Background: the lowest bottles in a wine cooler lie on a loose rack on the plastic floor, side by side, necks to the back. This is the cross member that keeps them apart. Two go in each rack, 160 mm apart.

- Six bottles, 76 mm in diameter, 1.3 kg each; none may roll or touch its neighbour.
- Flat floor 490 mm wide between the corner radii.
- Five 5 mm lengthwise wires, 80 mm apart and centred, are joined to it from below and must stay off the floor.
- The load must not dent the floor or mark the labels.
- Cold, damp, sometimes wet with wine.
- Yearly need: 40,000.

Six bottles in 490 mm allow a pitch of 80 mm, which leaves 4 mm between them. A 4 mm mild steel wire bent to a wave does the whole job: six hollows hold the bottles, and the crests between them take the lengthwise wires.

The wave is 10 mm high between its corner points, so each flank slopes at 14°. A bottle rests on two flanks about 9 mm either side of the middle, and can't roll. The hollows touch the floor directly below, so the weight, about 6 N per bottle and wire, goes straight down and hardly bends the wire. Under the crests a 5 mm wire still clears the floor by 4.5 mm.

Bends have a radius of 8 mm, two wire diameters, so the wire forms without cracking. The wave is 480 mm long and ends on half crests. It is powder coated after the rack is welded, against rust and scratches.

The part in OpenSCAD (millimetres):

```openscad
// Wave wire.

$fn = 96;

WIRE_D = 4;
WAVE = 80;
WAVE_H = 10;

WAVE_POINTS = [for (k = [-6 : 6]) [WAVE / 2 * k, k % 2 != 0 ? 0 : WAVE_H]];
WAVE_R = 8;

slope = atan2(WAVE_H, WAVE / 2);
bend_steps = ceil($fn * 2 * slope / 360);

// Stations [x, z, pitch] around the bend at one corner
function bend(p) =
    let (side = p[1] == 0 ? 1 : -1)
    [for (i = [0 : bend_steps])
        let (pitch = side * slope * (2 * i / bend_steps - 1))
        [
            p[0] + side * WAVE_R * sin(pitch),
            p[1] + side * WAVE_R * (1 / cos(slope) - cos(pitch)),
            pitch
        ]
    ];

// Straights between the points, and a bend at each corner
last = len(WAVE_POINTS) - 1;
path = [
    [WAVE_POINTS[0][0], WAVE_POINTS[0][1], -slope],
    for (i = [1 : last - 1]) each bend(WAVE_POINTS[i]),
    [WAVE_POINTS[last][0], WAVE_POINTS[last][1], slope]
];

// Round wire along the stations, each section square to the path
module wire(path, d) {
    n = $fn;
    rings = len(path);
    points = [
        for (s = path, j = [0 : n - 1])
            let (u = 360 * j / n, h = d / 2 * cos(u))
            [s[0] - h * sin(s[2]), d / 2 * sin(u), s[1] + h * cos(s[2])]
    ];
    faces = [
        [for (j = [n - 1 : -1 : 0]) j],
        for (i = [0 : rings - 2], j = [0 : n - 1])
            let (k = (j + 1) % n)
            [i * n + j, i * n + k, (i + 1) * n + k, (i + 1) * n + j],
        [for (j = [0 : n - 1]) (rings - 1) * n + j]
    ];
    polyhedron(points, faces, convexity = 10);
}

wire(path, WIRE_D);
```
